One shaft links magnet rotor, pinion, brake and encoder magnet in a wheel drive. Datum is the face against which the rotor stops. Behind it come the rotor (bore 8 mm, 24 mm long, bonded), a 6 x 13 x 5 bearing from 29 to 34 mm, a brake disc from 39.7 to 47.7 mm, and a magnet hub whose bore takes the shaft from 56.5 to 60 mm; disc and hub have 6 mm bores with a 0.5 mm flat. In front come a like bearing from 5.5 to 10.5 mm, a fixed plate from 13.5 to 15 mm with a 5 mm hole, a sun gear turning at another speed from 15.25 to 27.5 mm with a 4.1 mm bore, and the pinion from 27.75 to 31.75 mm, whose 4 mm bore has a 0.5 mm flat. Peak torque is 0.62 N·m, at up to 3,400 rpm; the drive is greased, and 120 are made a year.

Everything is threaded on from one end or the other, so the shaft is thickest at a 10 mm collar and steps down both ways. The collar's rear face stops the rotor on a 7.96 mm seat. Further shoulders stop the bearings.

The bearing journals are 6.005 mm, a light press for rings that turn with the shaft. Behind the rear one the tail is 5.96 mm, so the bearing slides freely until it reaches its seat.

In front, the sun's bore allows only 3.98 mm. That is the weakest section: 16 x 620 / (π x 3.98³) = 50 MPa in torsion, somewhat more at the flat, and easy for 42CrMo4.

Flats 0.5 mm deep drive the pinion at one end, and brake disc and magnet at the other. The shaft is 91.75 mm long. It is turned with stock on its seats, flatted, then ground in one holding, between centres, so that the seats run true to each other. For this each end has a 1 mm centre hole, 2.1 mm wide at its mouth, which leaves 0.4 mm to the pinion's flat. A wheel can't grind a sharp corner, and a bearing this small clears a radius of 0.2 mm at most, so each journal has a groove 1 mm wide and 0.1 mm deep beside its shoulder. The shaft is still 5.8 mm thick there, well above the 3.98 mm in front.

CAD program (build123d, mm):

```python
"""Motor shaft. z runs forward along its axis; the face that stops the rotor, the brief's datum, is at z = -15."""

import math
from build123d import *

SLIP = 0.04
FIRST_W = 4
SECOND_W = 8
CARRIER_T = 4
GEAR_GAP = 0.25
HUB_END = 17
FIRST_Z = HUB_END - GEAR_GAP - FIRST_W
CARRIER_Z = FIRST_Z - GEAR_GAP - CARRIER_T
SECOND_Z = CARRIER_Z - GEAR_GAP - SECOND_W
THRUST_T = 1.5
NOSE_Z, NOSE_T = SECOND_Z - GEAR_GAP - THRUST_T, 8
MOTOR_BEARING = (6, 13, 5)
STACK_L = 24
STACK_Z = -39
SHAFT_D = 8
COLLAR_D = 10
PINION_SEAT_D = 4
FLAT_DEPTH = 0.5
SHIELD_BACK = -53
FRONT_BEARING_Z = NOSE_Z - NOSE_T
REAR_BEARING_Z = -49
SHAFT_BACK = -75
CENTRE_HOLE = [(0, 2.2), (0.5, 1.9), (0.5, 0.95), (1.05, 0)]  # r, depth: for grinding between 60 degree centres
RELIEF_W, RELIEF_DEPTH = 1, 0.1  # the groove beside each bearing's shoulder, where the grinding wheel runs out


def chamfered(corners):
    """The outline through corners (r, z) or (r, z, chamfer)."""
    points = []
    for k, (r, z, *size) in enumerate(corners):
        if not size:
            points.append((r, z))
            continue
        for near in (corners[k - 1], corners[(k + 1) % len(corners)]):
            share = size[0] / math.hypot(near[0] - r, near[1] - z)
            points.append((r + (near[0] - r) * share, z + (near[1] - z) * share))
    return points


def half_section(corners, plane=Plane.XZ):
    with BuildSketch(plane) as section:
        Polygon(*chamfered(corners), align=None)
    return section.sketch


STACK_END = STACK_Z + STACK_L
SHAFT_END, PINION_R, TAIL_R = FIRST_Z + FIRST_W, (PINION_SEAT_D - 0.02) / 2, (MOTOR_BEARING[0] - SLIP) / 2
JOURNAL_R = (MOTOR_BEARING[0] + 0.005) / 2  # k5
RELIEF_R, REAR_SHOULDER = JOURNAL_R - RELIEF_DEPTH, REAR_BEARING_Z + MOTOR_BEARING[2]
SHAFT = [*[(r, SHAFT_BACK + depth) for r, depth in CENTRE_HOLE],
         (TAIL_R, SHAFT_BACK, 0.3), (TAIL_R, REAR_BEARING_Z - 1), (JOURNAL_R, REAR_BEARING_Z - 0.5),
         (JOURNAL_R, REAR_SHOULDER - RELIEF_W), (RELIEF_R, REAR_SHOULDER - RELIEF_W), (RELIEF_R, REAR_SHOULDER),
         ((SHAFT_D - SLIP) / 2, REAR_BEARING_Z + MOTOR_BEARING[2], 0.3), ((SHAFT_D - SLIP) / 2, STACK_END), (COLLAR_D / 2, STACK_END), (COLLAR_D / 2, STACK_END + 3),
         (SHAFT_D / 2, STACK_END + 3), (SHAFT_D / 2, FRONT_BEARING_Z), (RELIEF_R, FRONT_BEARING_Z),
         (RELIEF_R, FRONT_BEARING_Z + RELIEF_W), (JOURNAL_R, FRONT_BEARING_Z + RELIEF_W), (JOURNAL_R, NOSE_Z - 1, 0.3), (PINION_R, NOSE_Z - 1),
         (PINION_R, SHAFT_END, 0.3), *[(r, SHAFT_END - depth) for r, depth in reversed(CENTRE_HOLE)]]
SHAFT_FLATS = [(PINION_R - FLAT_DEPTH, FIRST_Z, SHAFT_END), (TAIL_R - FLAT_DEPTH, SHAFT_BACK, SHIELD_BACK)]  # x, z from, z to

with BuildPart() as shaft:
    revolve(half_section(SHAFT), Axis.Z)
    for x, start, end in SHAFT_FLATS:
        with Locations((x, 0, start)):
            Box(SHAFT_D, SHAFT_D, end - start, align=(Align.MIN, Align.CENTER, Align.MIN), mode=Mode.SUBTRACT)

result = shaft.part
```
